This part carries a fixed nutrunner in its machine plate and guides the sliding socket holder. Distances run forward from the plate's rear face.

- Plate: 15 mm thick, 32 mm bore, three M6 screws on a 44.6 mm circle, one at the bottom and two at 42° either side of the top.
- Behind: a front plate with a 27 mm hole, its face 9 mm back. The M6 screws clamp it too; one M4 at the top of the same circle holds it before mounting.
- Inside: a holder of 17 mm diameter with a 20 mm collar; its press-in bush, 21 mm outside, from 50 to 65 mm; a 22 x 3 mm wiper from 67 to 70 mm; a 19 mm spring behind the bush, which pushes the holder forward with 14 N.
- Outside: a collar on M26 x 1, from 49 to 72 mm.
- Reaction: 50 Nm, 61 Nm at peak.
- Neighbouring tools stand 43 mm apart.
- 400 a year.

Pilot, flange and holder guide belong in one piece, so that no joint comes between the plate's bore and the bush. I turn it from C45 bar and mill the flange's outline and holes; blackening is enough indoors.

The pilot is 31.96 mm and leaves a 5.3 mm wall round the 21.3 mm bore. Its front edge has a 0.5 mm chamfer: with 0.04 mm of play, a sharp edge would catch on the plate's bore. The bush goes in from the rear against a lip with an 18 mm hole, which takes the spring's push. Its seat is bored 21 mm, and from 49 mm back to the rear end the bore is 21.3 mm. With 21 mm all the way, the bush, 0.06 mm over size, would scrape through 62 mm of it before it reached its seat. The wiper sits on the lip's other side. A 3 mm spigot behind the flange centres the front plate.

The flange is 9 mm thick and 40 mm wide, which clears the neighbours, and runs down into a narrow keel round the lowest screw. Only 1.3 mm of steel is left beside that hole. At peak each screw must hold 61 Nm / 3 / 22.3 mm = 0.9 kN by friction, so the hole's edge carries little. The M4 head is 4 mm high and is sunk 4.4 mm, so that it lies 0.4 mm below the mounting face. A 4 mm sink would leave nothing for tolerance, and a head that stands proud would hold the flange off the plate.

The model, in build123d:

```python
"""Nose. z = 0 is the mounting face, which lies on the plate's rear face. z runs rearward, so distances forward are negative here; y points up."""

from functools import cache
from math import asin, cos, degrees, hypot, radians, sin
from build123d import *

FIT = 0.04  # clearance of a spigot, off the shaft
EDGE = 0.3  # chamfer on turned edges
LEAD = 0.5  # lead-in of seats and spigots
CLEAR = {2.5: 2.9, 3: 3.4, 4: 4.5, 6: 6.4}  # clearance holes
LINE_W, LOBE_D, KEEL_R = 40, 54.6, 4.5
TIE_R, TIE_ANGLE = 22.3, 42
UPPER_TIES = [(side * TIE_R * sin(radians(TIE_ANGLE)), TIE_R * cos(radians(TIE_ANGLE))) for side in (-1, 1)]
KEEL_TIE, CROWN_SCREW = (0, -TIE_R), (0, TIE_R)
TIES = [*UPPER_TIES, KEEL_TIE]
SPIGOT_L = 3
FLANGE_T = 9
PILOT_D = 32
PILOT_L = 49
NOSE_L = 72
NOSE_THREAD = 26
NOSE_BORE = 21
NOSE_RELIEF = 21.3  # the bore behind the bush's seat, through which the bush passes freely
PASSAGE_D = 27
WIPER_D = 22
WIPER_SEAT_L = 5
BUSH_L = 15
Y_BUSH = -65
HOLDER_D = 17


def contour(start, *steps, bore=False):
    """Points (r, z) of a stepped shaft or bore. A step is (diameter, its end, chamfer); two diameters
    make a cone. Corners that stand out are chamfered, except beside a groove, whose chamfer is 0."""
    way, points, z = -1 if bore else 1, [], start
    steps = [((d if isinstance(d, tuple) else (d, d)), end, c[0] if c else EDGE) for d, end, *c in steps]
    for k, ((d0, d1), end, c) in enumerate(steps):
        for d, at, near, along in ((d0, z, k - 1, 1), (d1, end, k + 1, -1)):
            if 0 <= near < len(steps):
                rise = way * (d - steps[near][0][near < k]) / 2
                size = min(c, rise) if steps[near][2] and rise > 0.15 else 0
            else:
                size = c
            size *= d0 == d1
            corner = [(d / 2 - way * size, at), (d / 2, at + along * size)][::along]
            points += [p for p in corner if not points or hypot(p[0] - points[-1][0], p[1] - points[-1][1]) > 1e-6]
        z = end
    return [p for k, p in enumerate(points) if not k or p != points[k - 1]]


def ring_section(*points):
    """A face through points (r, z), to be revolved about z."""
    return Face(Wire.make_polygon([(r, 0, z) for r, z in points]))


def half_section(outside, inside=None):
    """The face between an outer and an inner contour, to be revolved about z."""
    ends = [(0, outside[-1][1]), *(inside or [])[::-1], (0, outside[0][1])]
    if inside and abs(inside[-1][1] - outside[-1][1]) < 1e-6:
        ends.pop(0)
    if inside and abs(inside[0][1] - outside[0][1]) < 1e-6:
        ends.pop()
    return ring_section(*outside, *ends)


@cache
def keeled(top):
    """The flange's outline: flat sides up to top, and below the axis a round that runs out into the keel."""
    lean = asin((LINE_W / 2 - KEEL_R) / TIE_R)
    with BuildSketch(mode=Mode.PRIVATE) as outline:
        with BuildLine():
            side = Line((LINE_W / 2, top), (LINE_W / 2, 0))
            belly = CenterArc((0, 0), LINE_W / 2, 0, -degrees(lean))
            flat = Line(belly @ 1, (KEEL_R * cos(lean), -TIE_R - KEEL_R * sin(lean)))
            RadiusArc(flat @ 1, (0, -TIE_R - KEEL_R), KEEL_R)
            Line((0, top), side @ 0)
            mirror(about=Plane.YZ)
        make_face()
    return outline.sketch


def holes(points, d, start, end):
    """Round holes along z."""
    with Locations(*[(x, y, (start + end) / 2) for x, y in points]):
        Cylinder(d / 2, abs(end - start), mode=Mode.SUBTRACT)


NOSE = (
    contour(-NOSE_L, (NOSE_THREAD, -PILOT_L - 2, LEAD), (NOSE_THREAD - 1.5, -PILOT_L), (PILOT_D - FIT, 0, LEAD), (LOBE_D, FLANGE_T, 0),
            (PASSAGE_D - FIT, FLANGE_T + SPIGOT_L, LEAD)),
    contour(-NOSE_L, (WIPER_D, WIPER_SEAT_L - NOSE_L), (HOLDER_D + 1, Y_BUSH), (NOSE_BORE, Y_BUSH + BUSH_L + 1),
            (NOSE_RELIEF, FLANGE_T + SPIGOT_L, LEAD), bore=True))
CROWN_SINK = (7.5, 4.4)  # the M4 head is 4 high

with BuildPart() as nose:
    revolve(half_section(*NOSE), Axis.Z)
    extrude(Pos(0, 0, -NOSE_L) * keeled(LOBE_D), 2 * NOSE_L, dir=(0, 0, 1), mode=Mode.INTERSECT)
    holes(TIES, CLEAR[6], 0, FLANGE_T)
    holes([CROWN_SCREW], CLEAR[4], 0, FLANGE_T)
    holes([CROWN_SCREW], CROWN_SINK[0], 0, CROWN_SINK[1])

result = nose.part
```
